One cross pin ties the front of a toy cart's two shafts together and carries the figure that walks between them. The shafts are 0.8 mm thick with inner faces 16.2 mm either side of the middle plane and holes of 1.3 mm; outside each lies a hand, 0.5 mm thick, with a 1.4 mm hole, to be held tight. Between the shafts the pin passes through 2 mm holes in the figure's body, stops the legs when a finger pushes them back, and anchors two wire springs with hairpins of 0.85 mm inside radius. The joint must stay closed for the toy's life without tools or loose parts. Production is 40,000 toys a year.

This pin is spacer and fastener at once. Its body is 32.4 mm long between shoulders, which sets the shafts' distance. At each end a 1.2 mm tenon passes through shaft and hand, a grip of 1.35 mm, and is riveted to a head 2.2 mm across. That clamps both against the shoulder, with no loose parts.

Riveting decides the body's diameter. Spinning a tenon over takes about 250 N along the pin. A body of 1.6 mm has a slenderness of 32.4 / 0.4 = 81, too stocky for Euler's formula in soft steel, so Johnson's applies. With a yield point of about 250 MPa it buckles at 2.01 × (250 − (250 × 81 / 2π)² / 206,000) = 400 N. Plain 1.2 mm wire would buckle at about 180 N, and would have no shoulder either. At 1.6 mm the body also fits the hairpins with 0.05 mm to spare.

C10C is soft enough to upset at both ends. Cold heading forms the shoulders from wire with no turning, which suits this quantity.

The part in build123d (millimetres):

```python
"""Hip pin. Through hands, shafts and smock; the legs' hooks stop on it."""

import math
from build123d import *

SIDE_T = 0.5  # the cart's side walls; the shafts lie against their inner faces
ARM_T = 0.5
PIN_WIRE = 1.2  # the tenons
PIN_BODY = 1.6  # between the shoulders
LEAD_IN = 0.3
CART_W = 35
INSIDE = CART_W / 2 - SIDE_T
SHAFT_T = 0.8
RIVET_HEAD = (2.2, 0.5)
HAND_Y = INSIDE + 0.05


def rivet_head(seat, diameter, height):
    with BuildPart() as head:
        with BuildSketch(seat):
            Circle(diameter / 2)
        extrude(amount=height)
        fillet(head.faces().sort_by(Axis(seat.origin, seat.z_dir))[-1].edges(), min(0.7 * height, 0.4))
    return head.part


def tail_length(head, wire_d):
    """The wire that makes a riveted head."""
    return rivet_head(Plane.XY, *head).volume / (math.pi * wire_d ** 2 / 4)


fitted = True
body_d = PIN_BODY
shoulder = INSIDE - SHAFT_T
grip = SHAFT_T + HAND_Y - INSIDE + ARM_T
fitted = fitted

end = shoulder + grip + (0 if fitted else tail_length(RIVET_HEAD, PIN_WIRE) + LEAD_IN / 2)
with BuildPart() as pin:
    Cylinder(body_d / 2, 2 * shoulder)
    Cylinder(PIN_WIRE / 2, 2 * end)
    if fitted:
        for side in (-1, 1):
            add(rivet_head(Plane((0, 0, side * end), z_dir=(0, 0, side)), *RIVET_HEAD))
    else:
        chamfer([e for e in pin.edges().filter_by(GeomType.CIRCLE) if abs(e.arc_center.Z) > shoulder + grip], LEAD_IN)

result = pin.part
```
